Each driven wheel of a 240 kg robot is sprung and moves straight up and down. Design the piece that holds its gearmotor. Heights are from the axle at rest.
- Gearmotor: 90 mm square flange, 70 mm pilot, four M6 threads on a 70 mm square.
- Two upright guide shafts, 16 mm, 150 mm before and behind the axle, in the piece's middle plane. Each runs in two ball bushes, 28 mm across and 37 mm long.
- Travel 18 mm down, 12 up. The lower stops' tops are at 14 mm. Springs 60 mm long at rest stand on the piece round the shafts, under a bar at 178 mm.
- The middle dips through a floor opening 246 mm long.
- Room beside the shafts' plane: 19 mm to the wheel's hub, which is 42 mm across, and 26 mm to its tyre; 21.5 mm inward.
- The wheel's centre is 58.5 mm outside that plane; load up to 1.2 kN.
- 40 a year.

1.2 kN at 58.5 mm tilts the carrier with 70 N m. The bushes on each shaft must resist it, so they go as far apart as the height allows. Between the dropped stop (14 + 18 = 32 mm) and the spring (178 − 60 = 118 mm) there are 86 mm. A bush in each end puts their centres 49 mm apart, and each takes about 70 / (2 × 0.049) = 714 N.

The plate is 35 mm thick 6061. It fits the room and leaves 3.5 mm of wall over each 28 mm bore, the thinnest place. It is cut roughly from plate and then milled, so that gearmotor bore and guide bores stay true to each other.

The middle is 96 mm wide, just over the gearmotor's flange, with a 70 mm through bore and four 6.6 mm holes. Its flanks slope outward to the guide blocks, so it still clears the floor opening at full droop.

CAD program (build123d, mm):

```python
"""Wheel carrier. The gearbox enters from +z; each end takes two linear bushes."""

from build123d import *

TYRE_D = 220
GEARBOX_PILOT = 70
GEARBOX_BOLTS = 70
CARRIER_T = 35
CARRIER_BOSS = 96
CARRIER_BLOCK = (46, 86)
CARRIER_Z = 142
GUIDE_Y = 150
GUIDE_D = 16
LINEAR_BUSH = (28, 37)
WHEEL_Z = TYRE_D / 2
CARRIER_TOP = CARRIER_Z + CARRIER_BLOCK[1]
LEAD_IN = 0.5
CLEAR = {3: 3.4, 4: 4.5, 5: 5.5, 6: 6.6, 8: 9, 10: 11}
DOWN = (Align.CENTER, Align.CENTER, Align.MAX)


def drill(d, depth):
    """A hole down from each active location."""
    Cylinder(d / 2, depth, align=DOWN, mode=Mode.SUBTRACT)


def pilot(d, depth):
    """A bore that takes a spigot, with its lead-in."""
    drill(d, depth)
    Cone(d / 2, d / 2 + LEAD_IN, LEAD_IN, align=DOWN, mode=Mode.SUBTRACT)


def facing(at, way, x=None):
    """A place whose z points that way."""
    return Plane(at, x_dir=x, z_dir=way).location


def carrier_plan():
    """Its x runs along the robot, its y is the height over the axle."""
    half, low, top = CARRIER_BOSS / 2, CARRIER_Z - WHEEL_Z, CARRIER_TOP - WHEEL_Z
    inner, outer = GUIDE_Y - CARRIER_BLOCK[0] / 2, GUIDE_Y + CARRIER_BLOCK[0] / 2
    side = [(half, -half), (inner - 15, low), (outer, low), (outer, top), (inner, top), (half + 12, half)]
    with BuildSketch() as plan:
        Polygon(*side, *[(-x, y) for x, y in side[::-1]], align=None)
        fillet(plan.vertices(), 5)
    return plan.sketch


plan = carrier_plan()
with BuildPart() as carrier:
    extrude(plan, CARRIER_T / 2, both=True)
    with Locations((0, 0, CARRIER_T / 2)):
        pilot(GEARBOX_PILOT, CARRIER_T)
        with GridLocations(GEARBOX_BOLTS, GEARBOX_BOLTS, 2, 2):
            drill(CLEAR[6], CARRIER_T)
    with Locations(*[facing((y, z - WHEEL_Z, 0), (0, way, 0)) for y in (-GUIDE_Y, GUIDE_Y) for z, way in ((CARRIER_Z, -1), (CARRIER_TOP, 1))]):
        pilot(*LINEAR_BUSH)
        drill(GUIDE_D + 4, CARRIER_BLOCK[1] / 2)

result = carrier.part
```
